- Closes the front of a drone's small tilting camera and steadies the lens.
- Datum: lens axis; distances run forward from the seam with the camera's housing.
- Housing at the seam: 26.6 x 22.4 mm outside, corner radius 4.4 mm, wall 1.2 mm. The cover is bonded there. In the middle of the housing's top a raised facet stands 0.5 mm higher, 13 mm wide on top and 15.2 mm at its foot; the cover carries it on and lets it run out.
- Lens barrel: 12.0 mm across, ending 4.0 mm ahead of the seam.
- A window frame, 22.4 x 20 mm, is bonded on 4.4 mm ahead of the seam. It may carry a 2 g clip-on filter.
- The camera tilts about an axis 8.2 mm behind the seam, between cheeks 29.2 mm apart, so mass out here must be balanced.
- Outdoors, dry, -10 to 40 °C.
- 60,000 a year.

Everything ahead of the seam pulls the camera nose down, so this cover should be light. It carries only a window frame and a 2 g filter, for which PC-ABS with a 1.2 mm wall is ample. Moulding also forms the lens hole, with no later machining.

The sides follow the housing for 0.9 mm, then slope in to 23.2 x 20.6 mm at the front face. That leaves a border of 0.3 to 0.4 mm round the window frame, so a small error in bonding doesn't let the frame overhang.

The lens hole is a cone, 13.5 mm wide at the front face and 12.2 mm at its inner edge, 3.2 mm ahead of the seam. That edge sits round the 12 mm barrel with 0.1 mm to spare on each side and centres it. At 26.6 mm wide, the cover clears the cheeks by about 1.3 mm a side.

CAD program (CadQuery, mm):

```python
"""Camera front. The chamfered front of the camera, with the hole that centres the lens barrel.
The origin is where the lens axis crosses the tilt axis, 8.2 behind the seam; forward is -y and up is +z."""

import cadquery as cq

SHELL = 1.2
CAMERA_HALF, CAMERA_HIGH, CAMERA_Y = 13.3, 11.2, (-12.6, -8.2, 8.4, 11)
FACE = (22.4, 20)
CREST = (6.5, 0.5, 3)


def skin(*outlines):
    """A ruled solid through outlines, each a list of corners."""
    return cq.Solid.makeLoft([cq.Wire.makePolygon(corners, close=True) for corners in outlines], True)


def along_y(half_x, half_z, r, y):
    """A rounded oblong across the line of sight."""
    return cq.Sketch().rect(2 * half_x, 2 * half_z).vertices().fillet(r).moved(cq.Location(cq.Vector(0, 0, -y)))


def crest(y):
    """The raised facet on top of the camera, from the seam to where it runs out at y."""
    half, high, _ = CREST
    section = lambda at, wide, top: [(-wide - 2.2, at, top - 1), (wide + 2.2, at, top - 1), (wide, at, top), (-wide, at, top)]
    return skin(section(CAMERA_Y[1], half, CAMERA_HIGH + high), section(y, half - 1.2, CAMERA_HIGH - 0.3))


front, seam, _, _ = CAMERA_Y
rows = lambda wall: [(FACE[0] / 2 + 0.4 - wall, FACE[1] / 2 + 0.3 - wall, 4.9 - wall, front + wall), (CAMERA_HALF - wall, CAMERA_HIGH - wall, 4.4 - wall, seam - 0.9 + 0.3 * wall),
                     (CAMERA_HALF + 0.02 - wall, CAMERA_HIGH + 0.02 - wall, 4.4 - wall, seam + wall)]

outside = cq.Workplane("XZ").placeSketch(*[along_y(*row) for row in rows(0)]).loft(ruled=True)
inside = cq.Workplane("XZ").placeSketch(*[along_y(*row) for row in rows(SHELL)]).loft(ruled=True)
lens_hole = cq.Solid.makeCone(14.6 / 2, 12.2 / 2, SHELL + 1, cq.Vector(0, front - 1, 0), cq.Vector(0, 1, 0))

cover = outside.union(cq.Workplane(obj=crest(front + 2.4))).cut(inside).cut(cq.Workplane(obj=lens_hole))

result = cover
```
